- Tensions a toothed belt in the drive of a pool robot by pressing on the belt's smooth back.
- It turns on a fixed stainless sleeve, 14 mm across. Datum: the face of the sleeve's collar. A washer closes the other end at 17.2 mm.
- The T5 belts are 8 mm wide. Half of the rollers serve a belt that runs from 0 to 8 mm, the other half one from 8.5 to 16.5 mm. Only one belt passes any roller.
- The belt must not be bent backwards round less than 30 mm diameter.
- Worst pull in the belt: 170 N. It turns by 23° over the roller.
- About 145 rpm, both ways, under chlorinated water, without grease.
- 12,000 a year, for both positions together.

The belt presses with 2 x 170 N x sin 11.5°, or 68 N. On a 14 mm sleeve and a 16.8 mm long bore that is 0.3 MPa, so plain acetal on stainless steel will do, with no bearing to rust. The bore is 14.3 mm, and opens to 14.6 mm by its draft.

One half of the roller is 30 mm across, the least that the belt allows, and the other half only 19 mm. The step lies in the middle of the length. Put on one way, the thick half meets the inner belt; turned round, it meets the outer one. So a single mould serves both positions, and the thin half is just a spacer that saves plastic.

The thick half would be 8 mm solid from bore to rim, and would sink as it cools. A ring-shaped hollow from its end leaves a rim, a web and a bearing wall of about 2.2 mm each. The length leaves 0.4 mm of end play.

The model, in FreeCAD:

```python
"""Stepped roller. The thick part tensions one belt; turned round, the same roller serves the other lane.

z runs along the sleeve, away from its collar. z = 0 is the step, 8.6 mm from the collar's face when the end play is
shared equally. As drawn, the thick half lies toward the collar and serves the inner belt.
"""

import FreeCAD as App
import Part
from FreeCAD import Vector

IDLER_R = 15
IDLER_L = 16.8
SLEEVE_D = 14


def lathe(corners):
    """A body of revolution about z through corners (r, z)."""
    points = [Vector(r, 0, z) for r, z in corners]
    face = Part.Face(Part.makePolygon(points + points[:1]))
    return face.revolve(Vector(0, 0, 0), Vector(0, 0, 1), 360)


half, bore = IDLER_L / 2, SLEEVE_D / 2 + 0.15
roller = lathe([(bore, half), (9.5, half), (9.6, 0), (IDLER_R, 0), (IDLER_R + 0.08, -half), (IDLER_R - 2.1, -half), (IDLER_R - 2.2, -2.2), (9.5, -2.2), (9.4, -half), (bore + 0.15, -half)])

result = roller
Part.show(result)
```
